- Carries a hand clamp lever beside a block and sets its height; 100 a year.
- Datum: lever pivot; x rearward, y toward the block, z up.
- Lever: 9 mm thick on a 6 mm pin, swings 30°, tail down. Shut, its underside in front is at z = −6. Behind the pivot it is at −2.5. Both ends of the swing need a stop.
- Spring under the lever: 7.4 mm across, at x = 9.5, from z = −25 to 1.
- Block face at y = 6.5, with a vertical groove 12 wide and 3 deep at x = 8.4. A fixed M5 thumb screw enters it at z = −66.
- Height range: 5 down, 22 up. At the lowest, the block's top is at z = −6.5, and a fixed plate below the groove has its top at z = −94.5.
- Load: 150 N down on the tail, 60 behind the pivot.

The part is a fork on top of a sliding tongue. Milled 6061 gives both in one piece, and anodising protects it.

The tongue is 11.9 mm wide in the 12 mm groove, so it can hardly twist. Its 5.5 mm slot is 26.5 mm between centres, which with the 5 mm screw gives the 27 mm range and ends it both ways. The 150 N load acts 51.6 mm behind the tongue's middle. On a section 10 mm thick, less the slot, that is about 36 MPa.

The fork is 19 mm wide with a 9.1 mm gap for the lever. A step at z = −6 stops the lever when shut. Behind it the floor drops to −11.2, where the open lever lands at 30°. A 7.8 mm pocket in that floor holds the spring.

The cheek beside the block is cut back to y = 6.3, 0.2 mm clear of the block's face. The pin is pressed into the fork.

The model, in FreeCAD:

```python
"""Upright."""

import math

import FreeCAD as App
import Part
from FreeCAD import Vector

Y = Vector(0, 1, 0)
Z = Vector(0, 0, 1)
CLEAR = {2: 2.4, 2.5: 2.9, 3: 3.4, 4: 4.5, 5: 5.5, 6: 6.6}
LEAD_IN = 0.3
PIN_FIT = 0.01
PIVOT = Vector(56.6, -6.5, 89.5)
PIVOT_D = 6
FORK_Z = (-26, 6)
FORK_HALF = 9.5
FORK_GAP = 9.1
FORK_R = 2.8
CHEEK_Y, CHEEK_Z, CHEEK_R, UPRIGHT_TRAVEL = 6.3, -5.2, 1.7, (-5, 22)
KNOB = (65, 23.5)
STEM_W = 11.9
STEM_T = 10
STEM_END = -94
STEM_R = 4.5
STEM_X = KNOB[0] - PIVOT.x
FORK_X = (-7.5, STEM_X + STEM_W / 2)
STEM_SLOT = (KNOB[1] - PIVOT.z - UPRIGHT_TRAVEL[1] + 0.25, KNOB[1] - PIVOT.z - UPRIGHT_TRAVEL[0] - 0.25)
LEVER_SWING, LEVER_REST, LEVER_SEAT, REST_L = 30, -6, -2.5, 3
FORK_FLOOR = (LEVER_SEAT - FORK_X[1] * math.sin(math.radians(LEVER_SWING))) / math.cos(math.radians(LEVER_SWING))
SPRING_X = 9.5
SPRING_ENDS = (-25, 1)
SPRING_POCKET = 7.8


def slab(x0, x1, y0, y1, z0, z1):
    return Part.makeBox(x1 - x0, y1 - y0, z1 - z0, Vector(x0, y0, z0))


def rounded(box, way, r):
    """The box with its edges along way rounded."""
    edges = [e for e in box.Edges if abs(e.tangentAt(e.FirstParameter).dot(way)) > 0.9]
    return box.makeFillet(r, edges)


def upright_outline():
    (front, back), (shoulder, top) = FORK_X, FORK_Z
    y = -FORK_HALF
    stem = back - STEM_W
    arc_x, arc_z = stem - STEM_R, shoulder - STEM_R
    k = STEM_R * math.sqrt(0.5)
    start = Vector(arc_x, y, shoulder)
    end = Vector(stem, y, arc_z)
    corner = Part.Arc(start, Vector(arc_x + k, y, arc_z + k), end).toShape()
    rest = Part.makePolygon([
        end,
        Vector(stem, y, STEM_END),
        Vector(back, y, STEM_END),
        Vector(back, y, top),
        Vector(front, y, top),
        Vector(front, y, shoulder),
        start,
    ])
    return Part.Face(Part.Wire([corner] + rest.Edges))


def stem_slot():
    low, high = STEM_SLOT
    r = CLEAR[5] / 2
    y = -FORK_HALF
    a, b = Vector(STEM_X - r, y, low), Vector(STEM_X + r, y, low)
    c, d = Vector(STEM_X + r, y, high), Vector(STEM_X - r, y, high)
    wire = Part.Wire([
        Part.Arc(a, Vector(STEM_X, y, low - r), b).toShape(),
        Part.LineSegment(b, c).toShape(),
        Part.Arc(c, Vector(STEM_X, y, high + r), d).toShape(),
        Part.LineSegment(d, a).toShape(),
    ])
    return Part.Face(wire).extrude(Y * (2 * FORK_HALF))


def make_upright():
    (front, back), (shoulder, top) = FORK_X, FORK_Z
    stem = back - STEM_W
    upright = upright_outline().extrude(Y * (2 * FORK_HALF))
    upright = upright.cut(slab(front, back, -FORK_HALF, FORK_HALF - STEM_T, STEM_END, shoulder))

    # room for the block, which leaves the tongue
    room = slab(stem - 20, stem, CHEEK_Y, FORK_HALF, CHEEK_Z - 40, CHEEK_Z)
    upright = upright.cut(rounded(room, Y, CHEEK_R))

    upright = upright.cut(slab(front, back, -FORK_GAP / 2, FORK_GAP / 2, LEVER_REST, top))
    gap = slab(front + REST_L, front + REST_L + 30, -FORK_GAP / 2, FORK_GAP / 2, FORK_FLOOR, 0)
    upright = upright.cut(rounded(gap, Z, FORK_R))

    upright = upright.cut(stem_slot())

    pin_r = (PIVOT_D - PIN_FIT) / 2
    pin_start = Vector(0, -FORK_HALF, 0)
    upright = upright.cut(Part.makeCylinder(pin_r, 2 * FORK_HALF, pin_start, Y))
    upright = upright.cut(Part.makeCone(pin_r + LEAD_IN, pin_r, LEAD_IN, pin_start, Y))

    pocket = Part.makeCylinder(SPRING_POCKET / 2, FORK_FLOOR - SPRING_ENDS[0], Vector(SPRING_X, 0, SPRING_ENDS[0]), Z)
    upright = upright.cut(pocket)
    return upright.removeSplitter()


result = make_upright()
Part.show(result)
```
